A drone's arm turns by hand through 114 to 119° about a fixed post and should snap home at both ends. This ring slides on the post without turning and is pressed on to the arm's root by a spring.

- Post: 6.2 mm across, with a 2.0 mm keyway straight across its top, 3.1 deep. A 3.8 mm boss of the shell above goes down its middle, as deep as the keyway, and the keys must clear it.
- Arm: a round well, 11.8 across. On its floor stand two opposite lobes, 1.1 high, 47° wide on top, with 17° ramps. At the stops they lie 54.5 to 59.5° from the keyway.
- Spring: 8.2 outside, 6.6 inside, pressing with at least 19 N at the stops and 23 N with the ring fully raised.
- At the stops the ring must still push the arm home with 0.04 N m or more; folding may take 0.15 N m from the ring.
- One part for all posts, left and right, fitted either way round; greased, outdoors.
- Each craft has four: 400,000 a year.

Sliding under load against a plastic arm, time after time, calls for acetal. The ring has two lobes like the arm's, 1.1 mm high with 17° ramps, in line with its keys. At a stop the ramps still overlap by at least 4.5°, so the ring never reaches the floor and keeps pushing.

The ramps rise at about 40° at 4.4 mm radius. With 11° of friction that gives 19 × 4.4 × tan 29° = 46 N mm on to the stop, and 23 × 4.4 × tan 51° = 125 N mm to fold. Friction of the keys in the keyway, about 2.5 mm from the axis, lowers the first to 46 / (1 + 0.19 × 46 / (19 × 2.5)) = 39 N mm and raises the second to 125 / (1 − 0.19 × 125 / (23 × 2.5)) = 213 N mm. So with 11° of friction the ring misses both needs, the first by 1 N mm and the second by 63. The grease must keep friction on ramps and keys to 7° (0.12) at most, which gives 48 and 140 N mm; both torques are to be measured.

Two keys, 1.9 wide and 2 high, stay in the keyway through the 0.8 mm lift. Keys and lobes repeat after half a turn, and the lobes are symmetrical, so one part fits every post. The ring is 1 mm thick under the spring; a rim, 1.8 mm high, stiffens it and centres the coil. The keys stand 1 mm up inside the coil. At full length they would measure 6.64 mm over their corners, 0.04 mm more than it has room for. So above the ring they are cut back to 6.1 mm over the corners, which leaves 0.1 mm even when the coil sits 0.15 mm off centre in the rim.

The edge has one flat, where the gate is, so that its stub can't rub on the well.

CAD program (build123d, mm):

```python
"""Detent cam."""

import math
from functools import cache
from build123d import *

DRAFT = 1.0
REAR_FOLD = 119.0
POST_D = 6.2
CAM_D = 11.4
CAM_T = 1.0
CAM_RIM = 1.8
LOBE_H = 1.1
RAMP = 17.0
RAMP_LEFT = 4.5
CAM_FLAT = 5.3  # keeps the gate's stub off the well's wall
LOBE_TOP = REAR_FOLD / 2 - RAMP + RAMP_LEFT
KEY_W = 1.9
KEY_H = 2.0
SPRING_D = 8.2


def oblong(w, h, r, x=0.0, y=0.0):
    return [(x - w / 2, y - h / 2, r), (x + w / 2, y - h / 2, r), (x + w / 2, y + h / 2, r), (x - w / 2, y + h / 2, r)]


def outline(corners, inset=0.0):
    """A closed wire through anticlockwise corners (x, y, radius), moved inward by inset."""
    points, count = [Vector(x, y) for x, y, _ in corners], len(corners)
    ways = [(points[(k + 1) % count] - points[k]).normalized() for k in range(count)]
    turns = [math.atan2(ways[k - 1].cross(ways[k]).Z, ways[k - 1].dot(ways[k])) for k in range(count)]
    inward = [Vector(-w.Y, w.X) for w in ways]
    points = [p + (inward[k - 1] + inward[k]) * (inset / (1 + math.cos(turns[k]))) for k, p in enumerate(points)]
    reach = [max(r - math.copysign(1, t) * inset, 0.3) * math.tan(abs(t) / 2) if r else 0 for (_, _, r), t in zip(corners, turns)]
    room = [min(1, 0.97 * (points[(k + 1) % count] - points[k]).length / (reach[k] + reach[(k + 1) % count] + 1e-9)) for k in range(count)]
    reach = [t * min(room[k - 1], room[k]) for k, t in enumerate(reach)]
    edges = []
    for k, p in enumerate(points):
        if reach[k]:
            edges.append(Edge.make_tangent_arc(p - ways[k - 1] * reach[k], ways[k - 1], p + ways[k] * reach[k]))
        edges.append(Edge.make_line(p + ways[k] * reach[k], points[(k + 1) % count] - ways[k] * reach[(k + 1) % count]))
    return Wire(edges)


def stack(levels, on=Plane.XY, ruled=True):
    """A solid through levels (height above the plane or a plane, corners, inset)."""
    return Solid.make_loft([(z if isinstance(z, Plane) else on.offset(z)) * outline(corners, inset) for z, corners, inset in levels], ruled)


def prism(corners, z0, z1, draft=0.0, inset=0.0, on=Plane.XY):
    """From z0 to z1, narrowing by the draft."""
    if not draft:
        return Solid.extrude(Face(on.offset(z0) * outline(corners, inset)), on.z_dir * (z1 - z0))
    return stack([(z0, corners, inset), (z1, corners, inset + abs(z1 - z0) * math.tan(math.radians(draft)))], on)


def peg(x, y, z0, z1, d, draft=0.0, on=Plane.XY):
    """Round, d across at z0, narrowing toward z1 by the draft."""
    base = Plane(on.from_local_coords((x, y, z0)), x_dir=on.x_dir, z_dir=on.z_dir * math.copysign(1, z1 - z0))
    high = abs(z1 - z0)
    return Solid.make_cone(d / 2, d / 2 - high * math.tan(math.radians(draft)), high, base) if draft else Solid.make_cylinder(d / 2, high, base)


def block(x0, x1, y0, y1, z0, z1):
    return Solid.make_box(x1 - x0, y1 - y0, z1 - z0, Plane(origin=(x0, y0, z0)))


def pair(*shapes):
    """The shapes and their mirror images on the other side."""
    return [*shapes, *(s.mirror(Plane.YZ) for s in shapes)]


def polar(r, angle):
    return r * math.cos(math.radians(angle)), r * math.sin(math.radians(angle))


def lobes(angle):
    """Two lobes on z = 0, about that angle and opposite it, with helical ramps."""
    foot = LOBE_TOP / 2 + 1.2 * RAMP
    rows = [(-foot, -0.2 * LOBE_H), (-LOBE_TOP / 2, LOBE_H), (LOBE_TOP / 2, LOBE_H), (foot, -0.2 * LOBE_H)]
    section = lambda a, z: Wire.make_polygon([(*polar(r, a), h) for r, h in ((2, -0.6), (8, -0.6), (8, z), (2, z))])
    return [Solid.make_loft([section(angle + turn + a, z) for a, z in rows], True) for turn in (0, 180)]


@cache
def make_detent_cam():
    """z = 0 under its ring; it goes in either way round, and on any of the four posts."""
    bore = POST_D + 0.1
    with BuildPart() as cam:
        add(peg(0, 0, 0, CAM_RIM, CAM_D, DRAFT))
        add(peg(0, 0, CAM_T, CAM_RIM + 1, SPRING_D + 0.3, -10), mode=Mode.SUBTRACT)
        add([lobe.mirror(Plane.XY) & peg(0, 0, 0.3, -LOBE_H - 1, CAM_D - 0.1, DRAFT) for lobe in lobes(0)])
        add([peg(0, 0, -LOBE_H - 1, CAM_T + 1, bore), block(-CAM_D, CAM_D, CAM_FLAT, CAM_D, -1, CAM_RIM + 1)], mode=Mode.SUBTRACT)
        coil = block(POST_D / 2 - 0.2, CAM_D / 2, -KEY_W, KEY_W, CAM_T, KEY_H + 1)  # above the ring the keys end short of the spring
        add(pair(prism(oblong(1.1, KEY_W, 0.2, bore / 2 - 0.45), 0, KEY_H).cut(coil)))
    return cam.part


result = make_detent_cam()
```
